A robot vacuum charges on a dock whose two sprung contacts press up against its underside, passing 0.6 A at 19 V, and it parks within 6 mm of the ideal spot in any direction. Each contact needs a metal face on the robot, 200,000 a year, that stays clean of tarnish in household air and offers a place inside to solder a 1.3 mm lead. Taking the face's centre on the floor plate's underside as datum, the plastic plate is 3.4 mm thick and has two slots, 5.4 × 1.1 mm, centred 9.1 mm ahead and 9.1 mm behind.

Parking error sets the face: 6 mm each way plus room for the contact's tip. I make it 16.5 × 16.4 mm, which leaves about 2 mm beyond the worst spot, with 1.5 mm corners.

It is stamped from 0.3 mm brass, which bends and solders well, and nickel-plated against tarnish and wear. A progressive die suits 200,000 a year.

Two legs, 5 mm wide, rise from the front and rear edges through the plate's slots. They leave the press straight. Once the pad is in place, their ends are folded inward over the plate, 3.4 mm above its underside, so the pad needs no screw or glue. Each folded tab is about 4 mm long and gives the lead a flat to be soldered to.

One leg has 5 × 0.3 = 1.5 mm² of section, so 0.6 A is only 0.4 A/mm². The legs bend up from the face with a 0.3 mm inside radius, equal to the sheet's thickness.

The part in CadQuery (millimetres):

```python
"""Charging pad."""

import cadquery as cq

BELLY = 10
FLOOR = BELLY + 2.4
PAD = (16.5, 17)
PAD_T = 0.3
PAD_LEG = 5
PAD_TAB = 4
PAD_R, PAD_RISE = 1.5, FLOOR - BELLY + 1

r, y, rise = PAD_T, PAD[1] / 2, PAD_RISE
leg, fold = y + r, 0.05
upright = (True, True, False)

# Its legs rise through the floor, and their tabs are folded over it.
inside = (
    cq.Workplane("XY")
    .box(PAD_LEG, 2 * leg, rise, centered=upright)
    .edges("|X and <Z").fillet(r)
    .edges("|X and >Z").fillet(fold)
)
gap = (
    cq.Workplane("XY")
    .workplane(offset=rise)
    .box(PAD_LEG, 2 * (leg - PAD_TAB), PAD_T, centered=upright)
)
legs = (
    cq.Workplane("XY")
    .workplane(offset=-PAD_T)
    .box(PAD_LEG, 2 * (leg + PAD_T), rise + 2 * PAD_T, centered=upright)
    .edges("|X and <Z").fillet(r + PAD_T)
    .edges("|X and >Z").fillet(fold + PAD_T)
    .cut(inside)
    .cut(gap)
)

plate = (
    cq.Workplane("XY")
    .workplane(offset=-PAD_T)
    .box(PAD[0], PAD[1] - 2 * PAD_T, PAD_T, centered=upright)
    .edges("|Z").fillet(PAD_R)
)

result = legs.union(plate)
```
